One end of a small camera turns on this pin; a motor drives the other end. Measure inward from the outer face of a 3 x 7 x 3 mm ball bearing, which sits 0.5 mm below the surface of its yoke. The bearing takes the first 3 mm, followed by a 3 mm gap, and then the camera's case with a 3 mm bore through a wall 5.8 mm thick. The camera's electronics lie right behind that wall. The bearing's inner ring is 4.3 mm across at its face, and nothing may rub on the outer ring. A hard landing puts 12 N on the pin. It works outdoors, and 60 are needed a year.

The pin goes in last, from outside, through the bearing and into the case. It is turned from 303 stainless bar in one chucking, which keeps head and shank true, and it needs no coating against rain.

The shank is 2.97 mm, so it slides into both 3 mm bores and leaves a film's room for adhesive. Its length of 11 mm puts 5 mm in the case and ends 0.8 mm short of the wall's inner face. With 12 N at 4.5 mm from the bearing's middle to the case, it sees about 21 MPa.

The head is 4.2 mm across, so it bears on the inner ring only. At 0.5 mm thick it ends flush with the yoke's surface. A 0.3 mm chamfer on the tip finds the second bore.

The model, in build123d:

```python
"""Pitch pin. Its head stands on z = 0."""

from build123d import *

BEARING_683 = (3, 7, 3)
PILOT_LEAD_IN = 0.3
PIVOT_PIN, PIVOT_HEAD = (BEARING_683[0] - 0.03, 11), (4.2, 0.5)  # slides into bearing and case, and is bonded in both
ON = (Align.CENTER, Align.CENTER, Align.MIN)
UNDER = (Align.CENTER, Align.CENTER, Align.MAX)

with BuildPart() as pin:
    Cylinder(PIVOT_HEAD[0] / 2, PIVOT_HEAD[1], align=ON)
    Cylinder(PIVOT_PIN[0] / 2, PIVOT_PIN[1], align=UNDER)
    chamfer(pin.edges().group_by(Axis.Z)[0], PILOT_LEAD_IN)

result = pin.part
```
